This part holds the bearings of a driven track wheel on the outside of a robot's hull. Distances run outward from the floor of the hull's recess.

- The recess is 66 mm across and 2 mm deep, with a 32 mm hole in its floor and four M3 threads on a 57 mm circle.
- Two 6004 bearings (20 x 42 x 12) lie side by side from 0 to 24 mm.
- Outside them, a 25 x 40 x 7 shaft seal keeps out mud and water.
- The wheel turns round the part: from 9 mm outward it leaves a bore of 57 mm, and its hub begins at 33 mm. Its inner face stands at 9 mm.
- Belt pull and weight together press on the wheel with 600 N, 33 mm out.
- 200 are needed a year.

A round part with two bores and a flange is a turning job. 6061-T6 is strong enough, and powder coat protects it outside the masked seats.

The bearing bore is 42 mm and 24 mm deep, open toward the hull. The recess floor, with its smaller hole, shuts the bearings in, so the bore needs no circlip. At 24 mm a lip 1 mm thick with a bore of 38 mm stands between bearings and seal, as the bearings' outer shoulder. A plain step down to the seal's 40 mm would be too low: of its 1 mm, the chamfer on its edge takes 0.3 and the bearing's round corner at least 0.6, so 0.1 mm at most would be left to take the wheel's outward thrust, and a 6004 needs a shoulder with a bore of 38.8 mm or less. The lip leaves up to 2 - 0.3 - 0.6 = 1.1 mm, and its chamfer opens it to no more than 38.6 mm. The seal is pressed in from the outer end against the lip, and sits from 25 to 32 mm.

The body is 48 mm across. That leaves 3 mm of wall round the bearings and 4.5 mm to the turning wheel. It ends at 32 mm, 1 mm short of the hub.

The flange is 65.95 mm across, to centre in the recess, and 6 mm thick, which leaves 3 mm to the wheel. The load tilts it with 600 x 0.033 = 20 N m, or about 200 N on the worst screw. The heads are countersunk to clear the wheel.

CAD program (build123d, mm):

```python
"""Rear axle housing, drawn along z from the robot's middle: the recess floor lies at z = 149."""

from math import cos, radians, sin
from build123d import *

HULL_Y = 151
SEAT_Y = HULL_Y - 2  # floor of the axle housings' recesses
REAR_PCD = 57
CLEAR = {2: 2.4, 2.5: 2.9, 3: 3.4, 4: 4.5, 5: 5.5, 6: 6.6, 8: 9}
Z = Vector(0, 0, 1)
UP = (Align.CENTER, Align.CENTER, Align.MIN)
CUT = Mode.SUBTRACT


def polar(r, angle):
    return r * cos(radians(angle)), r * sin(radians(angle))


def circle_of(pcd, count, z, start=0):
    return [(*polar(pcd / 2, start + 360 * k / count), z) for k in range(count)]


def chamfered(d, places, way, depth, mouth=0.5):
    """A bore with a 90 degree lead-in."""
    with BuildPart() as tool:
        Cylinder(d / 2, depth, align=UP)
        Cone(d / 2 + mouth, d / 2 - 0.2, mouth + 0.2, align=UP)
    with Locations(*[Plane(p, z_dir=way) for p in places]):
        add(tool.part, mode=CUT)


def countersunk(m, places, way, depth):
    """A clearance hole for an ISO 10642 head."""
    chamfered(CLEAR[m], places, way, depth, 1.12 * m - CLEAR[m] / 2)


def outline(*points, mode=Mode.ADD):
    area = sum(a[0] * b[1] - a[1] * b[0] for a, b in zip(points, points[1:] + points[:1]))
    return Polygon(*(points if area > 0 else points[::-1]), align=None, mode=mode)


def eased(profile, size=0.3):
    """A lathe profile of (diameter, z), counter-clockwise, as (radius, z) with its square outside corners chamfered."""
    points, out = [Vector(d / 2, z) for d, z in profile], []
    for a, b, c in zip(points[-1:] + points, points, points[1:] + points[:1]):
        u, v = (b - a).normalized(), (c - b).normalized()
        square = u.cross(v).Z > 0.99 and b.X > 0 and min((b - a).length, (c - b).length) > 3 * size > 0
        out += [b - u * size, b + v * size] if square else [b]
    return [(p.X, p.Y) for p in out]


def turned(profile, mode=Mode.ADD, ease=0.3):
    with BuildSketch(Plane.XZ) as sketch:
        outline(*eased(profile, ease * (mode != CUT)))
    revolve(sketch.sketch, Axis.Z, mode=mode)


# The lip of bore 38 is the bearings' outer shoulder, and the seal sits against its other side
REAR_HOUSING = [(42, SEAT_Y), (65.95, SEAT_Y), (65.95, 155), (48, 155), (48, 181), (40, 181), (40, 174), (38, 174), (38, 173), (42, 173)]
profile = REAR_HOUSING
pcd = REAR_PCD
start = 45

with BuildPart() as housing:
    turned(profile)
    countersunk(3, circle_of(pcd, 4, 155, start), -Z, 6)

result = housing.part
```
